Behind an incubator's front sheets, at the left, a post must carry the hot chamber's edge and back the door fittings. Widths run from the centre line, heights from the bench, depths from the front face.

You have 1 to 4.5 mm of depth, 41 to 801 mm of height, and the side wall at 339 mm with a 1 mm inside bend. Front frame and side wall meet at 275 mm. From 215 to 665 mm up, a gap there stops heat; bridge it as little as possible.

- Chamber: M4 threads at 265 mm, 240, 440 and 640 mm up, about 52 N down on each, at up to 180 °C.
- Strikers, 20 x 2.5 mm: at 323 mm, 95 and 785 mm up, bending toward mid-height from 1 mm deep, inside radius 2.5 mm. M5 screws with nuts at 108 and 772 mm.
- At 300 mm: M5 threads, 243 and 637 mm up; M4 screws pass at 422 and 458 mm.
- A 4.2 mm screw passes at 266 mm, 66 mm up.

1,500 a year.

The post has to hold the chamber without drawing its heat into the housing. I make it a flat strip of 2.5 mm DC01, laser cut, tapped in a jig, welded in and powder coated. At 2.5 mm it takes M4 and M5 threads directly, with three turns or more, and leaves 1 mm to the insulation.

The strip begins at 280 mm, 5 mm beyond the seam. Three tabs, each 14 mm high, cross the gap to the chamber's screws. From screw to strip is 15 mm, so a tab sees 52 x 15 = 780 N mm on 2.5 x 14²/6 = 82 mm³, or about 10 MPa. They can stay that narrow. Above and below the gap, the strip widens to 257 mm and ties the frame to the side wall.

The striker slots are 5.6 mm high for a 2.5 mm plate, because the striker's bend starts inside the post's thickness. The outer edge stops at 337.7 mm, clear of the side wall's bend. Both ends keep 1 mm from the flanges of base and top.

The part in build123d (millimetres):

```python
"""Latch post."""

from build123d import *

WIDTH = 680
TOP = 815
MID = 440
SHEET = 1
POST_T = 2.5
SEAM = 275
PLINTH_TOP = 57
HALF, POST_BACK = WIDTH / 2, SHEET + POST_T
CLEAR4 = 4.6
CLEAR5 = 5.5
SPACER = 1.5
FLANGE_FACE = SPACER + SHEET
HINGE_X = 284
HINGE_Z = (MID - 150, MID + 150)
HINGE_FOOT, HINGE_SCREW = 9, 10  # for hinge screws at the cabinet's right, which miss this post
CATCH_X = -300
CATCH_SCREW = 18
PIVOT_X = 325
BRACKET_T = 5
BRACKET_W = 20
STRIKER_X = -323
STRIKER_DZ = 345
STRIKER_T = 2.5
CORNER = (Align.MIN, Align.MIN, Align.MIN)


def front(x, y, z):
    return Plane((x, y, z), (1, 0, 0), (0, -1, 0)).location


STRIKER_Z = (MID - STRIKER_DZ, MID + STRIKER_DZ)
BRACKET_Z = (PLINTH_TOP - SHEET - BRACKET_T / 2, MID + STRIKER_DZ)
STRIKERS = [Location((STRIKER_X, 0, z), (0, turn, 0)) for z, turn in zip(STRIKER_Z, (0, 180))]
BRACKETS = [Location((PIVOT_X, 0, z), (0, turn, 0)) for z, turn in zip(BRACKET_Z, (0, 180))]
CHAMBER_SCREWS = [front(x, -FLANGE_FACE, MID + dz) for x in (-265, 265) for dz in (-200, 0, 200)]
PLINTH_SCREWS = [front(x, -SHEET, PLINTH_TOP + 9) for x in (-266, 0, 266)]
STRIKER_SCREWS = [place * front(0, 0, 13) for place in STRIKERS]
BRACKET_SCREWS = [place * front(0, 0, z) for place in BRACKETS for z in (19, 35)]
BLANK_SCREWS = [front(CATCH_X, 0, MID + dz) for dz in (-197, 197)]
CATCH_SCREWS = [front(CATCH_X, -3, MID + dz) for dz in (-CATCH_SCREW, CATCH_SCREW)]
HINGE_SCREWS = [front(HINGE_X + HINGE_FOOT, -2, z + dz) for z in HINGE_Z for dz in (-HINGE_SCREW, HINGE_SCREW)]


def pierce(places, d, length=16):
    with Locations(*places):
        Cylinder(d / 2, length, mode=Mode.SUBTRACT)


def window(places, w, h, length=16):
    with Locations(*places):
        Box(w, h, length, mode=Mode.SUBTRACT)


def block(first, second, mode=Mode.ADD):
    with Locations(tuple(map(min, first, second))):
        Box(*[abs(a - b) for a, b in zip(first, second)], align=CORNER, mode=mode)


def front_holes(blanked):
    pierce(CATCH_SCREWS + HINGE_SCREWS, CLEAR4)
    pierce(STRIKER_SCREWS + BRACKET_SCREWS, CLEAR5)
    pierce(BLANK_SCREWS, blanked)
    window([place * front(0, 0, 1.25) for place in STRIKERS], BRACKET_W + 0.6, 2 * STRIKER_T + 0.6)
    window([place * front(0, 0, 2) for place in BRACKETS], BRACKET_W + 0.6, BRACKET_T + 4.6)


way = -1

with BuildPart() as strip:
    block((way * (SEAM + 5), SHEET, 42), (way * (HALF - 2.3), POST_BACK, TOP - 15))
    for low, high in ((42, 120), (760, TOP - 15), *[(screw.position.Z - 7, screw.position.Z + 7) for screw in CHAMBER_SCREWS[:3]]):
        block((way * 257, SHEET, low), (way * (SEAM + 5), POST_BACK, high))
    pierce(CHAMBER_SCREWS, 4)
    pierce(PLINTH_SCREWS, CLEAR4)
    front_holes(5)

result = strip.part
```
